Needed: the rear closure of a sealed servo motor, which also carries a brake, the rear bearing's sleeve and an encoder. Distances run forward, into the motor, from the housing's rear end.

The housing has a 240 mm bore, eight M10 threads at radius 141, 15° either side of the diagonals, and an O-ring 248 x 2.5. The sleeve's 140 mm flange rests at 46 mm, and its 93.97 mm spigot reaches back to 41.5. A wave spring, 75 to 84 mm across, pushes back at 41. Six M8 x 30 screws on 122 mm clamp sleeve and brake from behind and need 19 mm beyond this part.

The 50 mm encoder occupies 32 to 1 mm, on feet at 35 with two M3 screws at radius 54. Its cable circles out to radius 61, and its 12 x 7 mm plug comes in from above. A cover with four M5 screws on 164 mm closes it in. Other leads circle at radius 94 and beyond. One of them, the 10 mm2 protective earth, ends in a ring lug that an M6 x 12 screw holds to this part's inner side, 101.5 mm above the axis.

Brake torque is 153 N m, bearing load 0.8 kN. 400 yearly.

The encoder needs a closed room within the housing's length, so this part is a plate with a deep cup. I sand cast it in A356, with a core for the cup, and mill the seats.

The cup is 142 mm inside and 48 mm deep from the plate's rear face. That takes the encoder and its cable, and puts the heads of the brake screws, which reach 67.5 mm radius, inside the sealed space. Its outside grows from 81 to about 82 mm radius with 2 degrees of draft, clear of the circling leads. The floor is 11 mm thick from the sleeve's bore to the cup's wall, where a boss meets the sleeve, and 6 mm behind the spring.

A 94 mm bore takes the sleeve's spigot and ends in the spring's seat. The plate is 13 mm thick, with a 6 mm spigot into the housing and O-ring grooves on both faces. A 16 mm hole through the cup's top passes the encoder's plug. A milled 28 mm seat with an M6 thread, inside the motor above the cup, takes the earth lug and stays bare. The outside is painted.

CAD program (FreeCAD, mm):

```python
"""Rear shield. z runs to the rear along the motor's axis, from 452 mm forward of the housing's rear end; +y is up."""

import math
import FreeCAD as App
import Part
from FreeCAD import Vector

SQUARE = 266.9
HALF = SQUARE / 2
BREAK = 0.5  # lead-in on the sleeve's bore and the spigot
PITCH = {3: 0.5, 5: 0.8, 6: 1.0, 8: 1.25, 10: 1.5, 16: 2.0}
CORE = {3: 2.5, 5: 4.2, 6: 5.0, 8: 6.8, 10: 8.5, 16: 14.0}
CLEAR = {3: 3.4, 5: 5.5, 6: 6.6, 8: 9.0, 10: 11.0}
DRILL_POINT = 140
HOUSING_END = 452
TOP_HALF = 85  # half the flat top, and the height of the side ribs' upper edge
RIB_LOW = 58
CHANNEL_R, RIB_R, GROOVE_R = 29, 7, 3.5
SPIGOT_D = 239.9
SHIELD_SCREW_R = 141
SHIELD_SCREW_ANGLE = 30
SHIELD_SCREWS = [(SHIELD_SCREW_R * math.cos(a), SHIELD_SCREW_R * math.sin(a)) for a in (math.radians(90 * k + 45 + s * (45 - SHIELD_SCREW_ANGLE)) for k in range(4) for s in (-1, 1))]
SHIELD_RING_R = 125.25
SHIELD_GROOVE_W = 3.4
SHIELD_GROOVE_H = 1.9
CAST_DRAFT, CAST_FILLET = 2, 3
BRAKE_PCD = 122
BRAKE_SCREWS = 6
REAR_FACE, REAR_SPIGOT_H, REAR_COUNTERBORE_D, REAR_COUNTERBORE_H = 465, 6, 18, 4
REAR_WEB = HOUSING_END - REAR_SPIGOT_H
CUP_R, CUP_AT, BOSS_R, BOSS_AT = 81, 412, 72, 406  # the cup round the encoder, and the boss on its end
REAR_SLEEVE_SEAT = 94
REAR_BEARING = (45, 85, 19)
REAR_BEARING_AT = 388
REAR_BEARING_END = REAR_BEARING_AT + REAR_BEARING[2]
WAVE_H = 4
WAVE_SEAT = REAR_BEARING_END + WAVE_H
ENCODER_POCKET_D, ENCODER_FLOOR, ENCODER_HOLE_D = 142, 417, 56
COVER_PCD = 164
COVER_THREAD = 12
TETHER_R = 54
TETHER_ANGLE = 30
TETHER_THREAD = 7.5
GROMMET_AT = 430
GROMMET_D = 16
EARTH_AT = (0, 101.5)
EARTH_SEAT_D = 28
EARTH_SEAT_H = 1.6
EARTH_THREAD = 12.5


def polar(r, degrees):
    return r * math.cos(math.radians(degrees)), r * math.sin(math.radians(degrees))


def circle_of(pcd, count, first=0):
    return [polar(pcd / 2, first + 360 * k / count) for k in range(count)]


def turned(points):
    """A solid revolved about z, from (radius, z) corners."""
    outline = Part.makePolygon([Vector(r, 0, z) for r, z in points + points[:1]])
    return Part.Face(outline).revolve(Vector(0, 0, 0), Vector(0, 0, 1), 360)


def ring(inside, outside, z0, z1):
    return [(inside / 2, z0), (outside / 2, z0), (outside / 2, z1), (inside / 2, z1)]


def drill_depth(d, thread):
    return thread + 2.5 * PITCH[d]


def tapped_hole(d, thread):
    """A blind tapped hole from z = 0 down, with its countersink and the tap drill's point."""
    r, depth = CORE[d] / 2, drill_depth(d, thread)
    point = r / math.tan(math.radians(DRILL_POINT / 2))
    return turned([(0, 0), (d * 0.55, 0), (d / 2, -d * 0.05), (d / 2, -thread), (r, -thread), (r, -depth), (0, -depth - point)])


def corners_at(shape, x, y):
    return [e for e in shape.Edges if math.dist((abs(e.CenterOfMass.x), abs(e.CenterOfMass.y)), (x, y)) < 0.01]


def shield_groove(z, way):
    return ring(2 * SHIELD_RING_R - SHIELD_GROOVE_W, 2 * SHIELD_RING_R + SHIELD_GROOVE_W, z, z + way * SHIELD_GROOVE_H)


def housing_block(z, height):
    """Flat top, corner channels, and round sides between two ribs."""
    waist = math.sqrt(HALF**2 - RIB_LOW**2)
    quarter = [(waist, RIB_LOW), (HALF, RIB_LOW), (HALF, TOP_HALF), (TOP_HALF, TOP_HALF), (TOP_HALF, HALF)]
    edges = []
    for side in (1, -1):  # the underside repeats the top
        points = [(side * x, side * y) for x, y in quarter] + [(-side * x, side * y) for x, y in quarter[::-1]]
        edges += Part.makePolygon([Vector(x, y, z) for x, y in points]).Edges
        edges.append(Part.Arc(Vector(-side * waist, side * RIB_LOW, z), Vector(-side * HALF, 0, z), Vector(-side * waist, -side * RIB_LOW, z)).toShape())
    block = Part.Face(Part.Wire(edges)).extrude(Vector(0, 0, height))
    block = block.makeFillet(CHANNEL_R, corners_at(block, TOP_HALF, TOP_HALF))
    block = block.makeFillet(RIB_R, corners_at(block, TOP_HALF, HALF) + corners_at(block, HALF, TOP_HALF) + corners_at(block, HALF, RIB_LOW))
    return block.makeFillet(GROOVE_R, corners_at(block, waist, RIB_LOW))


def drafted(r, height):
    return r + height * math.tan(math.radians(CAST_DRAFT))


def circular_edge(shape, r, z):
    return [e for e in shape.Edges if isinstance(e.Curve, Part.Circle) and abs(e.Curve.Radius - r) < 0.01 and abs(e.Curve.Center.z - z) < 0.01]


COVER_RING_D = ENCODER_POCKET_D + 2 * SHIELD_GROOVE_W
REAR_BORES = [(0, BOSS_AT), (REAR_SLEEVE_SEAT / 2 + BREAK, BOSS_AT), (REAR_SLEEVE_SEAT / 2, BOSS_AT + BREAK), (REAR_SLEEVE_SEAT / 2, WAVE_SEAT), (ENCODER_HOLE_D / 2, WAVE_SEAT), (ENCODER_HOLE_D / 2, ENCODER_FLOOR), (ENCODER_POCKET_D / 2, ENCODER_FLOOR), (ENCODER_POCKET_D / 2, REAR_FACE - SHIELD_GROOVE_H), (COVER_RING_D / 2, REAR_FACE - SHIELD_GROOVE_H), (COVER_RING_D / 2, REAR_FACE), (0, REAR_FACE)]
CUP_ROOT, BOSS_ROOT = drafted(CUP_R, REAR_WEB - CUP_AT), drafted(BOSS_R, CUP_AT - BOSS_AT)
BRAKE_HOLES, TETHER_HOLES = circle_of(BRAKE_PCD, BRAKE_SCREWS), circle_of(2 * TETHER_R, 2, TETHER_ANGLE)

cup = turned([(0, BOSS_AT), (BOSS_R, BOSS_AT), (BOSS_ROOT, CUP_AT), (CUP_R, CUP_AT), (CUP_ROOT, REAR_WEB), (SPIGOT_D / 2 - BREAK, REAR_WEB), (SPIGOT_D / 2, REAR_WEB + BREAK), (SPIGOT_D / 2, HOUSING_END), (0, HOUSING_END)])
cup = cup.makeFillet(CAST_FILLET, circular_edge(cup, CUP_ROOT, REAR_WEB) + circular_edge(cup, BOSS_ROOT, CUP_AT))
shield = housing_block(HOUSING_END, REAR_FACE - HOUSING_END).fuse(cup).removeSplitter()
shield = shield.cut(turned(REAR_BORES))
shield = shield.cut(turned(shield_groove(HOUSING_END, 1)))

holes = []
for x, y in SHIELD_SCREWS:
    holes.append(Part.makeCylinder(CLEAR[10] / 2, REAR_FACE - HOUSING_END, Vector(x, y, HOUSING_END)))
    holes.append(Part.makeCylinder(REAR_COUNTERBORE_D / 2, REAR_COUNTERBORE_H, Vector(x, y, REAR_FACE - REAR_COUNTERBORE_H)))
for x, y in circle_of(COVER_PCD, 4, 45):
    holes.append(tapped_hole(5, COVER_THREAD).translated(Vector(x, y, REAR_FACE)))
for x, y in BRAKE_HOLES:
    holes.append(Part.makeCylinder(CLEAR[8] / 2, ENCODER_FLOOR - BOSS_AT, Vector(x, y, BOSS_AT)))
for x, y in TETHER_HOLES:
    holes.append(tapped_hole(3, TETHER_THREAD).translated(Vector(x, y, ENCODER_FLOOR)))
holes.append(Part.makeCylinder(EARTH_SEAT_D / 2, EARTH_SEAT_H, Vector(*EARTH_AT, REAR_WEB)))
holes.append(tapped_hole(6, EARTH_THREAD).rotated(Vector(0, 0, 0), Vector(1, 0, 0), 180).translated(Vector(*EARTH_AT, REAR_WEB + EARTH_SEAT_H)))
holes.append(Part.makeCylinder(GROMMET_D / 2, 15, Vector(0, CUP_ROOT, GROMMET_AT), Vector(0, -1, 0)))
for hole in holes:
    shield = shield.cut(hole)

result = shield.removeSplitter()
Part.show(result)
```
